The swivelling head of a taphole drill hangs from a 76.2 mm upright pin, which rests on a thrust ball bearing 51216, 115 mm across and 28 mm high. This part passes the weight from an arm above to the bearing's upper washer. Heights count from the bearing's underside: the boom's hub, which holds the lower washer, ends at 3 mm, and the arm's flat underside lies at 79 mm. The load is about 9 kN, with shocks from drilling. The pin, arm and upper washer turn together, slowly and by less than a quarter turn. Dust and grit fall on this spot all day, and the bearing has no seal of its own. Make ten a year.

The collar has two jobs: to carry 9 kN down to the washer, and to keep grit out of an open bearing. One turned S355 piece does both if it is shaped like a bell.

It is 73 mm high and 135 mm across. The upper 51 mm is bored 76.25 mm, so it slides over the pin and stays square to it. Below that, a flat shoulder rests on the bearing's upper washer, and a 115.1 mm seat centres the washer over 8 mm.

The skirt then opens to 118 mm, 1.5 mm clear of the lower washer, which stands still. It reaches down to 3 mm above the hub. Falling dust would have to turn upward to get in, yet nothing rubs. The skirt's wall is 8.5 mm, stiff enough to turn without chatter.

The part in CadQuery (millimetres):

```python
"""Bearing collar, built upward from its skirt's lower edge, which lies 6 above the bearing's underside.

HUB_IN and ARM_Z count from the boom's middle height, 279 below the bearing's underside.
"""

import cadquery as cq

PIN_BORE = 76.25
HUB_L = 120
HUB_IN = 162
BEARING_SINK = 3
COLLAR_D = 135
ARM_Z = 358
BEARING_Z = HUB_IN + HUB_L - BEARING_SINK
COLLAR_Z = BEARING_Z + 6


def make_bearing_collar():
    high, deep = ARM_Z - COLLAR_Z, BEARING_Z + 28 - COLLAR_Z
    return (
        cq.Workplane("XZ")
        .polyline([
            (59, 0),
            (COLLAR_D / 2 - 1, 0), (COLLAR_D / 2, 1),
            (COLLAR_D / 2, high - 2), (COLLAR_D / 2 - 2, high),
            (PIN_BORE / 2 + 1, high), (PIN_BORE / 2, high - 1),
            (PIN_BORE / 2, deep), (57.55, deep), (57.55, deep - 8), (59, deep - 9.5),  # seat of bearing 51216
        ])
        .close()
        .revolve(360, (0, 0, 0), (0, 1, 0))
    )


result = make_bearing_collar()
```
